Design the replaceable cutting tip of a lathe tool for steel and cast iron; 500,000 are needed a year, and buyers count the price per cutting edge. It lies on a flat shim, against two walls square to it that are tangent to a 12.7 ±0.08 mm circle about the bore axis. The noses are 80° with a 1.6 mm radius, the corners between them 160°, and the working nose stands 4.76 ±0.13 mm above the shim. A lever in the 5.16 ±0.08 mm bore pulls it into the pocket with 1,500 N. The holder tilts it 6° down both ways, at a 95° approach. Cutting 1.5 mm deep at 0.3 mm a turn presses 900 N down on the nose tip, with chips near 1,000 °C; cuts are mostly under 1.5 mm deep, at times 3 mm. Chips must break, and grit on the shim mustn't upset the seating.

Price per edge decides the layout: both faces cut, which gives six noses. Idle noses mustn't carry load, so six ground pads on each face stand 0.12 mm beyond them. The T-shaped pads end 2.3 mm behind the tip, which limits tipping to 900 × 2.3 = 2.1 N m in a 1.5 mm cut. A 3 mm cut at the same feed doubles the force, and tipping then stays under 1,800 × 2.3 = 4.1 N m. Channels between the pads take the grit.

Cobalt-bonded tungsten carbide stands the load and stays hard in the heat. Bare, it would soon be cratered by hot steel chips, so the whole insert is coated with titanium nitride once its pads are ground and its edges rounded. The coating is only a few thousandths of a millimetre thick, well within the tolerances, and isn't drawn. The insert is pressed between two punches and sintered, so flanks and bore are upright and every relief has sloping walls. Pockets stay within a quarter of the 4.88 mm height.

A 0.1 mm land supports the edge. Left sharp, the edges would chip, so edge finishing rounds them to a 0.04 mm radius before coating, which leaves 0.06 mm of the land flat. The program gives the radius but doesn't draw it. The 20° rake behind the land leaves about 11.5° at the nose tip, where the holder's two tilts add up to 8.5°, and 14° where the arc meets the edges. Cuts up to 1.74 mm deep stay on the nose arc, where a bead 0.14 mm high curls the chip. Beyond the arc the upper edge falls in a wave to bend wider chips. The lower edge is straight, so deep chips will differ between the faces; both need cutting tests.

The part in build123d (millimetres):

```python
"""Insert. The insert; stock is what is still to be ground off the pads of each face."""

from math import radians, sin, tan
from build123d import *

INSCRIBED_D, BORE_D = 12.7, 5.16
THICKNESS = 4.76  # from each of the six noses to the pads of the opposite face (ISO 1832)
NOSES, NOSE_ANGLE, NOSE_R = 3, 80, 1.6
BLUNT_ANGLE, BLUNT_R = 160, 3
EDGE_DROP = 0.12
LAND, RAKE_ANGLE, RAKE_DEPTH = 0.1, 20, 0.15
HONE_R = 0.04  # left to the edge finishing, before the coating
WAVE = [(-0.4, 0.05, 18, 0), (0.7, 0.22, 18, 0), (1.5, 0.36, 14, 0), (2.1, 0.6, 10, 0), (2.5, 0.94, 7, 0),
        (2.9, 1.08, 7, 0), (3.3, 0.95, 7, 0.04), (3.6, 0.72, 7, 0.11), (4.0, 0.57, 7, 0.15), (4.4, 0.66, 7, 0.11),
        (4.9, 0.91, 7, 0), (5.5, 0.7, 7, 0), (6.0, 0.38, 7, 0), (6.4, 0.21, 7, 0), (6.9, 0.2, 7, 0)]
STEP_WIDTH = 0.15
RUN_OUT = [(0, 0), (0.6, 0.02), (1.1, 0.22), (1.6, 0.7), (2.3, 1)]  # distance behind the step, share of the wave lost
RUN_OUT_DEPTH = 0.2
POCKET = [(1.1, (0.3, 0.15), 0.24, 1.35),
          (1.5, (0.15, 0.3), 0.68, 1.8),
          (2.0, (0.12, 0.51), 0.92, 2.05),
          (2.5, (0.12, 0.92), 1.16, 2.08),
          (3.0, (0.15, 1.02), 1.2, 1.95),
          (3.5, (0.25, 0.6), 0.8, 1.6),
          (4.0, (0.4, 0.15), 0.2, 1.3)]
LOWER_LIP = (0.5, 0.2)  # behind the straight edge, which keeps its whole land and rake
POCKET_FLOOR = (0.45, 0.6, 0.75)  # start, middle and end of the floor, as shares of the pocket's width
CHANNEL_AT = 4.95
CHANNEL = [(*LOWER_LIP, 0.7), (1.3, 0.96, 0.8), (2.1, 0.7, 0.6), (2.8, 0.2, 0.85)]
PAD_RISE = 0.08  # the sloping walls run on through the grinding stock
RIM_RISE, HEADROOM = 0.1, 1  # of the reliefs, above the pads
T_PAD = [(6.9, 0), (6.8, 0.45), (6.5, 0.76), (6.0, 0.9), (5.4, 1.12), (4.9, 1.45), (4.55, 2.0),
         (4.32, 2.45), (3.98, 2.58), (3.55, 2.3), (3.3, 1.3), (3.3, 0)]
T_WALL = [(-PAD_RISE, -0.05), (0.6, 0.38), (1.2, 0.95)]
RAMP_AT, RAMP_ANGLE, RAMP_R = 6.67, 35, 1.2
CHEEK_AT, CHEEK_R, CHEEK_DEPTH, CHEEK_ANGLE = 6.45, 1.52, 0.5, 33  # a cone that flanks the ramp
HEART_AT, HEART_LONG_R, HEART_SHORT_R = 4.2, 1.4, 0.92
HEART_WALL = [(-PAD_RISE, -0.04), (0.6, 0.33), (1.06, 0.75)]
FEET, FOOT_R = [(0.7, 0.85, -0.35), (3.9, 1.2, -0.7), (5.7, 0.85, -0.6)], 0.25
RING = [(3.97, 0), (4.02, 12), (4.17, 24), (4.34, 34), (4.28, 42), (4.12, 49), (4.15, 55), (4.25, 60)]
RING_DEPTH = 0.4
RING_WALL = [(-PAD_RISE, 0.03), (0.26, -0.2), (RING_DEPTH, -0.48)]
BEAD_AT, BEAD_R, BEAD_ARC = 8.4, 0.87, 170
BEAD_H, BEAD_SECTION_R = 0.14, 0.22
MOUTH_D, LEDGE_D, MOUTH_DEPTH, LEDGE_FILLET = 6.5, 5.6, 0.35, 0.2
LOWER_MOUTH_DEPTH = 0.1
SECTOR = 180 / NOSES
NOSE_CORNER = INSCRIBED_D / 2 / sin(radians(NOSE_ANGLE / 2))
BLUNT_CORNER = INSCRIBED_D / 2 / sin(radians(BLUNT_ANGLE / 2))
NOSE_CENTRE = NOSE_CORNER - NOSE_R / sin(radians(NOSE_ANGLE / 2))
HEIGHT = THICKNESS + EDGE_DROP  # over the pads
RAKE_WIDTH = RAKE_DEPTH / tan(radians(RAKE_ANGLE))
RAKE_END = LAND + RAKE_WIDTH
SEAT_DEPTH = EDGE_DROP + RAKE_DEPTH
FLANK = Pos(NOSE_CENTRE, 0) * Rot(Z=180 - NOSE_ANGLE / 2) * Pos(0, -NOSE_R)  # x along an edge, y inward


def polar(radius, angle):
    return Vector(radius, 0).rotate(Axis.Z, angle)


def trigon():
    """The outline, with one nose along +x."""
    with BuildSketch() as outline:
        Polygon(*[polar(r, SECTOR * k) for k, r in enumerate([NOSE_CORNER, BLUNT_CORNER] * NOSES)], align=None)
        fillet(outline.vertices().sort_by_distance((0, 0, 0))[NOSES:], NOSE_R)
        fillet(outline.vertices().sort_by_distance((0, 0, 0))[:NOSES], BLUNT_R)
    return outline.sketch


def flared(points, wall):
    """A smooth closed outline, carried down along a flaring wall."""
    neighbours = zip(points[-1:] + points, points[1:] + points[:1])
    outward = [(b - a).normalized().rotate(Axis.Z, -90) for a, b in neighbours]
    with BuildPart() as body:
        for depth, flare in wall:
            with BuildSketch(Plane.XY.offset(-depth)):
                with BuildLine():
                    Spline([p + n * flare for p, n in zip(points, outward)], periodic=True)
                make_face()
        loft()
    return body.part


def trough(curve, points):
    """The room above a curve."""
    with BuildSketch() as section:
        with BuildLine():
            curve(*points)
            Polyline(points[-1], (points[-1][0], HEADROOM), (points[0][0], HEADROOM), points[0])
        make_face()
    return section.sketch


def ripple(*points):
    """A spline that runs evenly along x, so that a loft through several doesn't twist."""
    add(Edge.make_spline([Vector(p) for p in points], parameters=[x for x, _ in points]))


def wave():
    """The fall, two dips and rib of an upper edge, with its land and rake; the rib steps down behind them."""
    edge = [(x, -depth) for x, depth, *_ in WAVE]
    heel = [(x, -depth - (RAKE_WIDTH - STEP_WIDTH) * tan(radians(angle))) for x, depth, angle, _ in WAVE]
    foot = [(x, -depth - RAKE_WIDTH * tan(radians(angle)) - step) for x, depth, angle, step in WAVE]
    floor = [(RAKE_END + behind, [(x, z - lost * (z + RUN_OUT_DEPTH)) for x, z in foot]) for behind, lost in RUN_OUT]
    rake = [(-LAND, edge), (LAND, edge), (RAKE_END - STEP_WIDTH, heel), floor[0]]
    with BuildPart() as relief:
        for sections in (rake, floor):
            for inset, points in sections:
                with BuildSketch(Plane.XZ.offset(-inset)):
                    add(trough(ripple, points))
            loft(ruled=sections is rake)
    return FLANK * relief.part


def pocket(wavy):
    """The chip pocket between an edge and its T-pad."""
    with BuildPart() as relief:
        for x, upper_lip, depth, rim in POCKET:
            lip, lip_depth = upper_lip if wavy else LOWER_LIP
            floor = [(lip + share * (rim - lip), -depth) for share in POCKET_FLOOR]
            with BuildSketch(Plane.YZ.offset(x)):
                add(trough(Bezier, [(lip, -lip_depth), *floor, (rim, RIM_RISE)]))
        loft()
    return FLANK * relief.part


def channel():
    """The round-bottomed gap between a T-pad and a heart pad."""
    with BuildPart() as relief:
        for inset, depth, half_width in CHANNEL:
            with BuildSketch(Plane.XZ.offset(-inset)), Locations((CHANNEL_AT, 0)):
                add(trough(Spline, [(-half_width, PAD_RISE), (0, -depth), (half_width, PAD_RISE)]))
        loft()
    return FLANK * relief.part


def t_pad():
    with BuildPart() as pad:
        add(flared([Vector(x, -y) for x, y in T_PAD[-2:0:-1]] + [Vector(p) for p in T_PAD], T_WALL))
        with BuildSketch(Pos(CHEEK_AT, 0, -CHEEK_DEPTH) * Rot(Z=180)):
            Circle(CHEEK_R)
        extrude(amount=CHEEK_DEPTH + PAD_RISE, taper=90 - CHEEK_ANGLE)
        with BuildSketch(Plane.XZ), Locations(Vector(RAMP_AT, 0) + polar(RAMP_R, 90 - RAMP_ANGLE)):
            Circle(RAMP_R)
        extrude(amount=NOSE_R, both=True, mode=Mode.SUBTRACT)
    return pad.part


def heart_pad():
    with BuildPart() as pad:
        for depth, flare in HEART_WALL:
            with BuildSketch(Rot(Z=SECTOR) * Pos(HEART_AT, 0, -depth)):
                Ellipse(HEART_LONG_R + flare, HEART_SHORT_R + flare, rotation=180)
        loft()
    return pad.part


def ring():
    third = RING + [(r, 2 * SECTOR - angle) for r, angle in RING[-2:0:-1]]
    return flared([polar(r, angle + 2 * SECTOR * k) for k in (-1, 0, 1) for r, angle in third], RING_WALL)


def bead():
    """A round bead with ball ends, open toward the nose."""
    with BuildPart() as arc:
        with BuildSketch(Plane.XZ), Locations((BEAD_R, 0)):
            Circle(BEAD_SECTION_R)
        revolve(revolution_arc=BEAD_ARC)
        with Locations(*arc.faces().filter_by(GeomType.PLANE)):
            Sphere(BEAD_SECTION_R, arc_size1=0, align=None)
    return Pos(BEAD_AT, 0, BEAD_H - BEAD_SECTION_R - SEAT_DEPTH) * Rot(Z=180 - BEAD_ARC / 2) * arc.part


def bore(mouth_depth):
    """The clamping bore, with its ledge and chamfer."""
    ledge = -RING_DEPTH - mouth_depth
    with BuildPart() as hole:
        with BuildSketch(Plane.YZ) as profile:
            Polygon((0, -RING_DEPTH), (0, -THICKNESS), (BORE_D / 2, -THICKNESS), (BORE_D / 2, ledge),
                    (LEDGE_D / 2, ledge), (MOUTH_D / 2, -RING_DEPTH), align=None)
            fillet(profile.vertices().sort_by(Axis.X)[-2], LEDGE_FILLET)
        revolve()
    return hole.part


def sector(wavy):
    """A third of either half: one nose and its two wavy or straight edges, with the pads in the plane z = 0."""
    with BuildPart() as body:
        with BuildSketch(Plane.XY.offset(-EDGE_DROP)):
            add(trigon())
        extrude(amount=EDGE_DROP - HEIGHT / 2)
        # Land and rake
        with BuildSketch(Plane.XY.offset(-EDGE_DROP)):
            if wavy:
                with Locations(Pos(NOSE_CENTRE, 0) * Rot(Z=-90)):
                    Circle(NOSE_R - LAND)
            else:
                offset(trigon(), amount=-LAND)
        extrude(amount=-RAKE_DEPTH, taper=90 - RAKE_ANGLE, mode=Mode.SUBTRACT)
        if wavy:
            add(wave(), mode=Mode.SUBTRACT)
        # Pads and chipbreaker
        add(t_pad())
        add(heart_pad())
        add(bead())
        add(pocket(wavy), mode=Mode.SUBTRACT)
        add(channel(), mode=Mode.SUBTRACT)
        add(ring(), mode=Mode.SUBTRACT)
        add(bore(MOUTH_DEPTH if wavy else LOWER_MOUTH_DEPTH), mode=Mode.SUBTRACT)
        # Neutral hand: one edge mirrors the other
        split(bisect_by=Plane.XZ, keep=Keep.BOTTOM)
        split(bisect_by=Plane.XZ.rotated((0, 0, SECTOR)))
        if wavy:
            fillet([body.edges().sort_by_distance((FLANK * Pos(p)).position)[0] for p in FEET], FOOT_R)
        mirror(about=Plane.XZ)
    return body.part


stock = 0

top = Pos(Z=HEIGHT) * sector(wavy=True)
# Behind its straight edge the underside has the same noses, pads, pockets, channels and ring
underside = Rot(X=180) * sector(wavy=False)
with BuildPart() as tip:
    with PolarLocations(0, NOSES):
        add([top, underside])
    split(bisect_by=Plane.XY.offset(-stock))
    split(bisect_by=Plane.XY.offset(HEIGHT + stock), keep=Keep.BOTTOM)

result = tip.part
```
